A sliding fence squares boards on a conveyor. It hangs out over the belts from a post at its outer end, and this part links the two.

Datum: outer edge of the post's top, on its centre line; y runs over the belts, x toward the boards.

- Post top: 110 mm wide, y 0 to 92, level with the fence's top.
- Fence: sheet channel 190 mm wide, centred at x -58, from y 278 to 1,618; 6 kg. It hangs below the link, 7 mm above the belts, and must not touch them.
- Squaring force: 633 N along x, at worst at the fence's far end.
- Boards up to 40 mm thick pass below; the fence's top is 53 mm above the belts.
- A gripper comes down from y 598 onward.
- Welded joints; 40 a year.

Droop decides the thickness. The fence's weight acts about 0.76 m beyond the middle of the free stretch between post and fence, so it bends that stretch with 44 N m. In 15 mm plate the far end sinks about 2 mm, which the 7 mm gap allows. In 8 mm plate it would sink 12 mm and rub on the belts.

Sideways the plate stands on edge to the load. Squaring gives 633 x 1.526 = 966 N m over 15 x 110² / 6 = 30,250 mm³, or 32 MPa.

The plate is 110 mm wide, like the post, and 478 mm long. It covers the whole post top and overlaps the fence by 200 mm for long welds, then ends 120 mm short of the gripper. Lying on top, it leaves the 53 mm below it free for boards.

It is laser-cut S235, with both outlines chamfered 0.4 mm.

CAD program (build123d, mm):

```python
"""Fence neck. The datum, at the outer edge of the post's top, lies at x -1982, y -718, z 0 here; the axes run the same way."""

from types import SimpleNamespace as Sizes
from build123d import *

LEAD_IN = 1
EDGE_BREAK = 0.4
FRONT_Y = -670
GUIDE_BED = 15
FENCE_POST_X = -1982
FENCE = Sizes(corners=[(95, -46), (95, 0), (-95, 0), (-95, -46)], t=2, r=3, length=1340)
FENCE_AT = (-2040, 230)
ADD = Mode.ADD
CUT = Mode.SUBTRACT
Z = Vector(0, 0, 1)


def outline(corners):
    """A sketch through corners (x, y) or (x, y, radius)."""
    with BuildSketch() as sketch:
        Polygon(*[c[:2] for c in corners], align=None)
        for x, y, radius in (c for c in corners if len(c) > 2):
            fillet(sketch.vertices().sort_by_distance((x, y, 0))[0], radius)
    return sketch.sketch


def oblong(xs, ys, radius=0):
    return outline([(x, y, radius) if radius else (x, y) for x, y in ((xs[0], ys[0]), (xs[1], ys[0]), (xs[1], ys[1]), (xs[0], ys[1]))])


def centred(size):
    return -size / 2, size / 2


def prism(sketch, span, plane=Plane.XY, mode=ADD, taper=0, edge=0):
    """Extrudes a sketch between two heights over a plane; edge rounds both rims."""
    solid = extrude(plane.offset(span[0]) * sketch, span[1] - span[0], dir=plane.z_dir, taper=taper, mode=Mode.PRIVATE).solid()
    if edge:
        rims = solid.edges().group_by(Axis(plane.origin, plane.z_dir))
        solid = solid.fillet(edge, rims[0] + rims[-1])
    add(solid, mode=mode)


def spun(profile, plane=Plane.XY, mode=ADD):
    """Revolves corners (radius, height) about the plane's normal."""
    revolve(plane.location * (Plane.XZ * outline(profile)), Axis(plane.origin, plane.z_dir), mode=mode)


def cutter(f):
    """The room that one feature takes out."""
    with BuildPart(mode=Mode.PRIVATE) as room:
        if f.kind == "pocket":
            prism(oblong(centred(f.width), centred(f.height), f.corner), (f.floor, f.top))
        elif f.kind == "bore":
            mouth = [(f.d / 2, f.top - LEAD_IN), (f.d / 2 + LEAD_IN, f.top)] if f.fit else [(f.d / 2, f.top)]
            spun([(0, f.floor), (f.d / 2, f.floor), *mouth, (0, f.top)])
        else:
            r = (f.tap or f.d) / 2
            mouth = [(r, f.above)]
            if f.seat:
                mouth = [(f.seat[0] / 2, f.above), (f.seat[0] / 2, -f.seat[1]), (r, -f.seat[1])]
            if f.sink:
                mouth = [(f.sink / 2, 0), (r, r - f.sink / 2)]
            step = [(r, -f.thread), (f.d / 2, -f.thread)] if f.tap and f.blind else []
            end = [(f.d / 2, -f.depth), (0, -f.depth - 0.3 * f.d)] if f.blind else [(r, -f.depth), (0, -f.depth)]
            spun([(0, f.above), *mouth, *step, *end])
    return room.part


def spots(f, height=0):
    """Where a feature's holes lie."""
    return [f.plane.location * Pos(x, y, height) for x, y in f.points]


def machine(features):
    rooms = [(cutter(f).solid(), spots(f)) for f in features.values()]
    add([room.moved(at) for room, places in rooms for at in places], mode=CUT)


def plate(sketch, thickness, features=None):
    """A flat piece that lies on z = 0."""
    with BuildPart() as part:
        prism(sketch, (0, thickness))
        if features:
            machine(features)
    return part.part


piece = plate(oblong((FENCE_POST_X - 55, FENCE_POST_X + 55), (FRONT_Y - 48, FENCE_AT[1] - FENCE.length / 2 + 200), 6), GUIDE_BED)
sides = (Z, -Z)
openings = False

with BuildPart() as part:
    add(piece)
    faces = [part.faces().sort_by(Axis((0, 0, 0), side))[-1] for side in sides]
    chamfer([edge for face in faces for edge in (face if openings else face.outer_wire()).edges()], EDGE_BREAK)

result = part.part
```
